Two identical gears in a row carry the drive from a pool cleaner's turbine toward its wheels. Each turns on a fixed 6.35 mm steel pin, and the two pins are 31.5 mm apart. The first also meshes with a 12-tooth pinion 22.84 mm away, shifted by 0.3; the second with a 29-tooth gear 32.06 mm away. All have module 1.125 and 20 degree teeth.

Measured from the turbine chamber's wall, the mating teeth all cover at least 2 to 14 mm, and the next wall is at 15.6 mm. When a wheel jams, each mesh carries 76 N; in normal use the gears turn at up to 230 rpm, flooded with sandy water and never greased. That makes 100,000 gears a year.

Pins 31.5 mm apart and module 1.125 give 28 teeth on each gear. The teeth are 12 mm wide, to fill the 2 to 14 mm that their mates share. A stall's 76 N then bends them with 76/(12 x 1.125 x 0.35) = 16 MPa, which moulded acetal carries easily.

Acetal also serves as the bearing. The bore is 6.5 mm, for 0.15 mm of play on the pin. The two meshes load it with up to 152 N, or 1.7 MPa over its length.

Bosses stand out 1.4 mm on each side. They make the bore 14.8 mm long, which steadies the gear, and only these small rings can touch the walls. About 0.8 mm of end play remains.

Both faces are recessed by 4.7 mm, down to a web of 2.6 mm, with 2.2 mm of rim under the teeth. Even sections keep the gear round as it cools. Both faces are alike, so it can't be fitted the wrong way round.

The part in FreeCAD (millimetres):

```python
"""Idler. z = 0 is the face of its teeth toward the turbine chamber, 2 mm from the chamber's wall."""

import math
import FreeCAD as App
import Part
from FreeCAD import Vector

DRAFT = 0.6  # degrees
MODULE = 1.125
IDLER_T = 28
BACKLASH = 0.2
PIN_BORE = 6.5
GEAR_W = 12


def polar(radius, angle, z=0.0):
    return Vector(radius * math.cos(math.radians(angle)), radius * math.sin(math.radians(angle)), z)


def rise(diameter, start, end, draft=DRAFT):
    """A disc drawn along z from start to end; it narrows toward the end by the draft."""
    height = abs(end - start)
    lean = height * math.tan(math.radians(draft))
    return Part.makeCone(diameter / 2, diameter / 2 - lean, height, Vector(0, 0, start), Vector(0, 0, end - start))


def tooth_outline(module, teeth, tip, root, thin=0.0, z=0.0):
    """Involute teeth of 20 degrees between two radii, one centred on x; each is thinner than nominal by thin."""
    pressure, pitch = math.radians(20), module * teeth / 2
    base = pitch * math.cos(pressure)

    def involute(angle):
        return math.tan(angle) - angle

    at_base = (module * math.pi / 2 - thin) / (2 * pitch) + involute(pressure)

    def half(r):
        return math.degrees(at_base - involute(math.acos(min(base / r, 1))))

    low = max(base, root)
    edges = []
    for k in range(teeth):
        middle = 360 * k / teeth

        def point(r, side, at=middle):
            return polar(r, at + side * half(r), z)

        if low > root:
            edges.append(Part.LineSegment(point(root, -1), point(low, -1)).toShape())
        edges.append(Part.Arc(point(low, -1), point((low + tip) / 2, -1), point(tip, -1)).toShape())
        edges.append(Part.LineSegment(point(tip, -1), point(tip, 1)).toShape())
        edges.append(Part.Arc(point(tip, 1), point((low + tip) / 2, 1), point(low, 1)).toShape())
        if low > root:
            edges.append(Part.LineSegment(point(low, 1), point(root, 1)).toShape())
        edges.append(Part.LineSegment(point(root, 1), point(root, -1, middle + 360 / teeth)).toShape())
    return Part.Wire(edges)


def spur(teeth, start, end, thin=BACKLASH / 2):
    """Teeth of the turbine's gear trains."""
    pitch = MODULE * teeth / 2
    first = tooth_outline(MODULE, teeth, pitch + MODULE, pitch - 1.25 * MODULE, thin, start)
    return Part.Face(first).extrude(Vector(0, 0, end - start))


def bore(start, end, diameter=PIN_BORE, land=15):
    """A running bore with a lead-in at each end."""
    r, lead = diameter / 2, max(0.4, (end - start - land) / 2)
    middle = Part.makeCylinder(r, end - start - 2 * lead, Vector(0, 0, start + lead))
    return middle.multiFuse([
        Part.makeCone(r + 0.4, r, lead, Vector(0, 0, start)),
        Part.makeCone(r, r + 0.4, lead, Vector(0, 0, end - lead)),
    ])


def groove(inner, outer, face, floor):
    """A ring-shaped pocket in a face, drafted on both walls."""
    depth = abs(face - floor)
    lean = depth * math.tan(math.radians(1))
    base, way = Vector(0, 0, face), Vector(0, 0, floor - face)
    ring = Part.makeCone(outer, outer - lean, depth, base, way).cut(Part.makeCone(inner, inner + lean, depth, base, way))
    return ring.makeFillet(0.5, [e for e in ring.Edges if abs(e.CenterOfMass.z - floor) < 1e-4])


root = MODULE * (IDLER_T / 2 - 1.25)
idler = spur(IDLER_T, 0, GEAR_W)
for face, floor in ((0, 4.7), (GEAR_W, GEAR_W - 4.7)):
    idler = idler.cut(groove(5.6, root - 2.2, face, floor))
idler = idler.fuse(rise(10.6, 0, -1.4))
idler = idler.fuse(rise(10.6, GEAR_W, GEAR_W + 1.4))
idler = idler.cut(bore(-1.4, GEAR_W + 1.4))

result = idler.removeSplitter()
Part.show(result)
```
